- Job: a bumper under a hanging glass vessel. It softens a knock if the vessel is lowered askew, but must not touch it in normal use.
- Datum: top of the flat rubber mat on which the ring lies, on the vessel's axis.
- Around it: a steel base plate, 8 mm thick, with a round hole of 214 mm. Nothing may stand above the plate.
- Above it: the glass bottom, domed downward to a radius of 400 mm, its lowest point 3 mm above the mat.
- Keep about 3 mm of air to the glass everywhere, so that it can change length freely.
- Load: a knock from the empty glass, about 80 N.
- Environment: steam at 121 °C, water, ethanol.
- 300 a year.

The ring must be soft, survive steam and stay out of the glass's way. EPDM does the first two. A plain ring cut by laser from 8 mm sheet needs no tool, and that thickness brings it flush with the base plate.

The outside is 213.6 mm, which drops into the 214 mm hole with 0.2 mm a side.

The bore follows from the dome. At 80 mm from the axis the glass has risen 8.1 mm, so it stands 11.1 mm above the mat and 3.1 mm above the ring. A bore of 160 mm therefore keeps the gap as large as at the centre. With 150 mm it would shrink to 2.1 mm. Further out the glass only rises, so the inner edge is the ring's closest place.

The part in OpenSCAD (millimetres):

```openscad
// Seat ring.

$fn = 360;

BASE_T = 8;
BASE_HOLE = 214;
SEAT_BORE = 160;  // the glass hangs 3 clear of the ring, a bumper, so that its length is free

d = BASE_HOLE - 0.4;
eps = 0.01;

difference() {
    cylinder(d = d, h = BASE_T);
    translate([0, 0, -eps])
        cylinder(d = SEAT_BORE, h = BASE_T + 2 * eps);
}
```
